- Job: the air connection on the side of a support cylinder. An elbow screws into its G1 thread.
- Barrel: steel, 220 outside with a 10 mm wall. It has a 22 mm port with a conical seat, as a 118° drill leaves it, 47 wide at the surface.
- Near the port the barrel's end flange reaches 132.5 from the barrel's axis. Its face stands 29 from the port's axis. The elbow's foot is 40 square and has to turn freely while it is screwed in.
- The elbow's thread is a taper R1, 16 long, which seals in the parallel G1 thread with sealant.
- Pressure 10 bar; the joint to the barrel must be airtight and stand the pull of a swinging hose.
- Number: 36 a year.

A 10 mm wall is too thin for a 16 mm pipe thread, so the thread needs a boss of its own. It is turned from S355 bar, which welds to the barrel without trouble.

The lower end is turned to the same 118° cone as the seat, from 46 down to 37. The boss drops in, centres itself and sinks 3 mm, which leaves a corner all round for an airtight fillet weld. It is clean toward the barrel's two ends. At the two sides the round barrel falls away, and a vee up to 2.1 mm high stays open under the boss's edge: the weld's first run fills it. The boss is welded before the end flange goes on, with a fillet of 5 mm leg at most: the flange's face then stands only 6 mm from the boss, and no torch reaches down there.

Outside it is 46, so 6.4 mm of wall stands round the G1 thread. At 28 long its top is 135 from the barrel's axis, 2.5 beyond the flange's edge, and the elbow's foot turns there without touching. The hole goes right through at thread size. It is drilled and tapped after welding, because a finished thread would shrink and go oval.

The model, in OpenSCAD:

```openscad
// Port boss. Its lower end is z = 0, 107 from the barrel's axis, and z points outward.

$fn = 96;

G1 = [33.249, 2.309];
EDGE = 1;
BOSS_D = 46;
BOSS_END_D = 37;
BOSS_L = 28;
DRILL_POINT = tan(118 / 2);  // the boss sits in the cone that a drill leaves
eps = 0.01;

difference() {
    rotate_extrude()
        polygon([
            [0, 0],
            [BOSS_END_D / 2, 0],
            [BOSS_D / 2, (BOSS_D - BOSS_END_D) / 2 / DRILL_POINT],
            [BOSS_D / 2, BOSS_L - EDGE],
            [BOSS_D / 2 - EDGE, BOSS_L],
            [0, BOSS_L]
        ]);
    translate([0, 0, -eps])
        cylinder(d = G1[0], h = BOSS_L + 2 * eps);
}
```
